- Stops a battery from shifting in its steel box on a glass lifter, which gets tilted and turned on every side.
- Box inside: 117.9 × 169.9 mm.
- Battery: 98 × 151 mm, 3.6 kg. It stands against one long wall, centred lengthwise, and is lifted out from above now and then.
- A 25 mm wide, 1.2 mm thick lifting strap runs round the battery, down the middle of both short ends.
- Two 2.8 mm wires drop down beside the battery's inner long side, 60 mm from the middle.
- Foam above and below already holds it vertically, with its underside 17 mm above the box's floor.
- The part is glued to the box's walls, its underside 40 mm above the floor, with nothing beneath it.
- Damp, some vibration, possible traces of acid. 300 a year.

Filling the gaps round the battery at one level is enough. They are 20 mm on the inner side and 9.5 mm at each end, so the part is a flat C, open toward the wall that the battery leans on. Contact adhesive on its outer edges keeps it at its height; loose, it would drop below the battery and hold nothing. On its side the battery pushes with 3.6 kg × 9.81 = 35 N. Over 151 × 8 mm of edge that is 0.03 MPa, which soft rubber hardly notices.

EPDM stands damp and battery acid, and gives a little, so the battery slides in past it without scraping. I cut it from 8 mm sheet with a steel-rule die, which is cheap for a flat outline.

Notches 1.5 mm deep and 25.5 mm wide let the strap pass at both ends. A pocket 14 mm wide, reaching 11 mm into the long side, lets the wires down without pinching them.

CAD program (FreeCAD, mm):

```python
"""Battery cradle. Holds the battery against the outer wall; the leads and the strap go down through its notches."""

import FreeCAD as App
import Part
from FreeCAD import Vector

SHEET = 1.52
FRAME = 400
HALF = FRAME / 2
SIDE_WIDTH = 126
SIDE_LENGTH = 178
LID_PLAY = 1
TUB_WIDTH = SIDE_WIDTH - 2 * (SHEET + LID_PLAY)
TUB_LENGTH = SIDE_LENGTH - 2 * (SHEET + LID_PLAY)
BATTERY_BOX_X = -HALF - TUB_WIDTH / 2
BATTERY = (98, 151, 95)
CRADLE = 8
BATTERY_X = -HALF - TUB_WIDTH + SHEET + BATTERY[0] / 2
STRAP_WIDTH = 25
BATTERY_LEAD_Y = 60


def block(width, length, x=0, y=0):
    return Part.makeBox(width, length, CRADLE, Vector(x - width / 2, y - length / 2, 0))


x = BATTERY_X - BATTERY_BOX_X
cradle = block(TUB_WIDTH - 2 * SHEET, TUB_LENGTH - 2 * SHEET)
cradle = cradle.cut(block(BATTERY[0], BATTERY[1], x))
cradle = cradle.cut(block(STRAP_WIDTH + 0.5, BATTERY[1] + 3, x))
cradle = cradle.cut(block(22, 14, x + BATTERY[0] / 2, BATTERY_LEAD_Y))

result = cradle.removeSplitter()
Part.show(result)
```
